- Carries the idler sheave in the bottom block of a 5 t hoist, and passes the whole load from the sheave to the block's two shells.
- Datum: the block's middle plane.
- Two needle roller and cage assemblies K25x31x21 run directly on this part, one on each side of the middle, out to ±21.3 mm.
- Shells: forged halves, closed over the part from both sides and screwed together. Inner faces at ±22.5 mm, outer faces at ±36.5 mm, bores 23.1 mm.
- Load: 49 kN across the axle, 1.5 times that at proof test; the sheave turns at under 1 rpm.
- It may not slide out, and nothing should project from the shells.
- Grease, outdoors. 3,000 a year.

Rollers running straight on the axle need a hard, ground surface, while 49 kN in bending needs a tough core. Case-hardened 20MnCr5 gives both.

The middle is 25 mm in diameter for the cages. The ends step down to 23 mm, so each shell stops a shoulder with 0.6 mm of play, and closing the block locks the axle in without a clip or screw. At the block's full width of 73 mm, the play would let either end stand out by 0.6 mm, and nothing should project. So the ends stop at ±35.5 mm, which makes the axle 71 mm long: slid right over, it still ends 0.4 mm inside the shell's face, which is left for the tolerances of axle and forgings.

Each shell carries 24.5 kN at 28.7 mm from the middle, and each cage brings in its half at about 10.8 mm. The moment is 24.5 kN × 17.9 mm = 439 N m, or 286 MPa at the middle and 429 MPa at proof. At the step it is about 139 MPa. In the shells' bores, with the ends' chamfers left out, the pressure is 24,500 / (23 × 12.4) = 86 MPa.

The model, in build123d:

```python
"""Idler axle."""

from build123d import *

IDLER_BEARING = (25, 31, 21)  # roller cage K25x31x21
AXLE_END = 35.5  # the shells end at 36.5, and the axle can slide 0.6
AXLE_D = 23
ROOM_Z = 22.5
AXLE_HALF = [(IDLER_BEARING[0] / 2, ROOM_Z - 1.6), (IDLER_BEARING[0] / 2 - 0.25, ROOM_Z - 0.6), (AXLE_D / 2, ROOM_Z - 0.6), (AXLE_D / 2, AXLE_END - 0.6), (AXLE_D / 2 - 0.6, AXLE_END)]
IDLER_AXLE = [(r, -z) for r, z in reversed(AXLE_HALF)] + AXLE_HALF
outline = IDLER_AXLE
bore = 0

with BuildPart() as piece:
    with BuildSketch(Plane.XZ):
        Polygon((bore / 2, outline[0][1]), *outline, (bore / 2, outline[-1][1]), align=None)
    revolve()

result = piece.part
```
